- Top end of a vertical slide: it holds the ball screw's fixed bearings and the motor that drives the screw by belt.
- Datum: screw axis. The motor's axis is 57 mm behind it.
- Bearings: two, 8 x 22 x 7 mm, clamped from above by a cap with M3 at 13 mm sideways, 10 mm fore and aft.
- Bed below: M5 threads 28 mm either side, 11 behind, each in an 8 mm hollow dowel 3.5 mm proud.
- Motor: 40 mm square, hangs from a plate above with M5 bolts 32 mm either side; 3 mm of belt take-up; must come out backward.
- Two M4 buffers below: 9 mm either side, 22 ahead.
- Top cap: M3 at 39 either side, 2 ahead. Front cover: 29 ahead, M3 at 20 either side. Hood: 87.6 mm wide inside, back wall 86.8 behind; M3 into each side, 29 behind, and M4 into the rear, 32 either side, which also hold a drag chain's bracket. Cover and hood screws lie 9 below the head's top face.
- Thrust: 1,025 N up or down. 150 a year.

The bearing pair decides the thickness. Its seat is 13.6 mm deep, 0.4 mm less than the pair, so that the cap clamps the rings. With a 4.4 mm shoulder beneath, the plate is 18 mm thick, milled from 6061.

Behind the screw the plate becomes a fork, 46 mm wide and open to the rear. The 40 mm motor hangs in it with 3 mm at each side and 3 mm in front for the take-up, and leaves backward once hood and plate are unbolted. Prop the slide first: its brake is in this motor, and with the belt slack the slide can drop. The fork's arms carry the M5 threads for that plate.

Two M5 screws, sunk from above, hold the head to the bed, and seats for the hollow dowels bring the bearings back into line after service. With 1,025 N taken at the middle of their 56 mm span, the section beside the bore sees about 6.5 MPa (1,025 x 56 / 4 over 41 x 18² / 6), so the plate stays stiff. The thrust lies 11 mm ahead of the two screws, so upward it also tips the head about the bed's back edge, 12 mm behind them. Each screw then sees about 980 N (1,025 x 23 / 12 / 2), against a proof load of 8.2 kN for an M5 of class 8.8.

Its sides and rear fit inside the hood, which screws straight to them.

The model, in FreeCAD:

```python
"""Z head. Carries the screw's fixed bearings; the motor hangs in its fork, and comes out backward.

Drawn from the screw's axis in the top face: x sideways, y up along the screw, z ahead.
"""

import math
import FreeCAD as App
import Part
from FreeCAD import Vector

PX, NX, PY, NY, PZ, NZ = (1, 0, 0), (-1, 0, 0), (0, 1, 0), (0, -1, 0), (0, 0, 1), (0, 0, -1)
CENTRE = [(0, 0)]


def both(offset, about=0):
    return [about - offset, about + offset]


def grid(firsts, seconds):
    return [(a, b) for a in firsts for b in seconds]


THIN = 1.21
PLATE = 3.04
PITCH = {3: 0.5, 4: 0.7, 5: 0.8, 6: 1, 8: 1.25}
CORE = {3: 2.5, 4: 3.3, 5: 4.2, 6: 5, 8: 6.8}
CLEAR = {3: 3.4, 4: 4.5, 5: 5.5, 6: 6.6, 8: 9}
HEAD_D = {3: 5.5, 4: 7, 5: 8.5, 6: 10, 8: 13}
SUNK = {m: m + 0.5 for m in HEAD_D}
LEAD_IN = 0.5
SLEEVE_SLIP = 8.02
SLEEVE_PROUD = 3.5
MG12_HEIGHT = 13
B608_OUTER, B608_WIDTH = 22, 7
S12_THROAT = 18
S12_CAP_HOLES = grid(both(13), both(10))
BEARING_PROUD = 0.4
SERVO_40_SQUARE = 40
BUFFER_M = 4
BUFFER_STUD = 6
Z_W = 90
Z_FACE = 32
Z_BACK = -23
Z_END_T = 18
Z_SEAT = 4
Z_RIB = (22, 34)
Z_RAIL_X = 28.5
Z_SADDLE_Z = Z_SEAT + MG12_HEIGHT
Z_PORTS = grid(both(sum(Z_RIB) / 2), [-11])
Z_BUFFERS = grid(both(9), [22])
Z_COVER_XS = both(20)
PULLEY_TEETH = 20
BELT_PITCH = 3
BELT_L = 174
Z_MOTOR_Z = -(BELT_L - PULLEY_TEETH * BELT_PITCH) / 2
TENSION_XS = both(32)
Z_CAP_SCREWS = grid(both(39), [2])
HOOD_BACK = -88
HOOD_INNER_W = Z_W - 2 * THIN
CARRIAGE_T = 12
HOOD_SCREW_Z = Z_BACK - CARRIAGE_T / 2
HOOD_BACK_SCREWS = grid(both(32), [-Z_END_T / 2])


def on(face, level, points=CENTRE):
    """Places on the face that looks toward `face` at that level; each is a point and the direction out of the face."""
    axis = [abs(v) for v in face].index(1)
    return [(Vector(*p[:axis], level, *p[axis:]), Vector(*face)) for p in points]


def on_sides(width, points):
    return on(NX, -width / 2, points) + on(PX, width / 2, points)


def outline(y, *corners):
    """A face at that y with square corners, given as (x, z); a corner's third number is its radius."""
    points = [Vector(c[0], y, c[1]) for c in corners]
    ends, edges = [], []
    for i, corner in enumerate(corners):
        point = points[i]
        radius = corner[2] if len(corner) == 3 else 0
        to_last = (points[i - 1] - point).normalize()
        to_next = (points[(i + 1) % len(points)] - point).normalize()
        start, end = point + to_last * radius, point + to_next * radius
        if i:
            edges.append(Part.LineSegment(ends[-1][1], start).toShape())
        if radius:
            middle_of_arc = point + (to_last + to_next) * (radius * (1 - math.sqrt(0.5)))
            edges.append(Part.Arc(start, middle_of_arc, end).toShape())
        ends.append((start, end))
    edges.append(Part.LineSegment(ends[-1][1], ends[0][0]).toShape())
    return Part.Face(Part.Wire(edges))


def symmetric(y, *half):
    return outline(y, *half, *((-c[0], *c[1:]) for c in reversed(half)))


def stepped(places, start, *steps):
    """Round cutters into the face from a depth; each step is (diameter, the depth where it ends)."""
    starts = [start, *(depth for _, depth in steps)]
    return [
        Part.makeCylinder(d / 2, depth - top, point - out * top, out * -1)
        for point, out in places
        for (d, depth), top in zip(steps, starts)
    ]


def drilled(places, d, depth):
    return stepped(places, 0, (d, depth))


def tapped(places, m, depth):
    return stepped(places, 0, (m, depth), (CORE[m], depth + 2 * PITCH[m]))


def counterbored(places, m, depth):
    return stepped(places, 0, (HEAD_D[m] + 1, SUNK[m]), (CLEAR[m], depth))


def seat(places, d, depth):
    """An H7 bore with its lead-in."""
    lead_ins = [Part.makeCone(d / 2 + LEAD_IN, d / 2, LEAD_IN, point, out * -1) for point, out in places]
    return lead_ins + stepped(places, LEAD_IN, (d, depth))


AXIAL = on(PY, 0)


def fixed_bearing_seat(thickness):
    """The seat of an angular-contact pair in the face y = 0, shallower than the pair so that the cap clamps it."""
    return seat(AXIAL, B608_OUTER, 2 * B608_WIDTH - BEARING_PROUD) + drilled(AXIAL, S12_THROAT, thickness)


edge, back, front, rim = HOOD_INNER_W / 2, HOOD_BACK + THIN, Z_FACE - PLATE, Z_SADDLE_Z - 1
fork, middle = SERVO_40_SQUARE / 2 + 3, -Z_END_T / 2

profile = symmetric(
    -Z_END_T,
    (fork, Z_MOTOR_Z + fork, 7),
    (fork, back),
    (edge, back, 3),
    (edge, rim),
    (Z_RAIL_X, rim, 7),
    (Z_RAIL_X, front),
)
head = profile.extrude(Vector(0, Z_END_T, 0))

for cutters in (
    tapped(on(PY, 0, grid(TENSION_XS, [Z_MOTOR_Z])), 5, 12),
    fixed_bearing_seat(Z_END_T),
    counterbored(on(PY, 0, Z_PORTS), 5, Z_END_T),
    seat(on(NY, -Z_END_T, Z_PORTS), SLEEVE_SLIP, SLEEVE_PROUD + 1),
    tapped(on(NY, -Z_END_T, Z_BUFFERS), BUFFER_M, BUFFER_STUD + 1),
    tapped(on(PY, 0, Z_CAP_SCREWS + S12_CAP_HOLES) + on(PZ, front, grid(Z_COVER_XS, [middle])), 3, 8),
    tapped(on_sides(HOOD_INNER_W, [(middle, HOOD_SCREW_Z)]), 3, 6),
    tapped(on(NZ, back, HOOD_BACK_SCREWS), 4, 10),
):
    for cutter in cutters:
        head = head.cut(cutter)

result = head.removeSplitter()
Part.show(result)
```
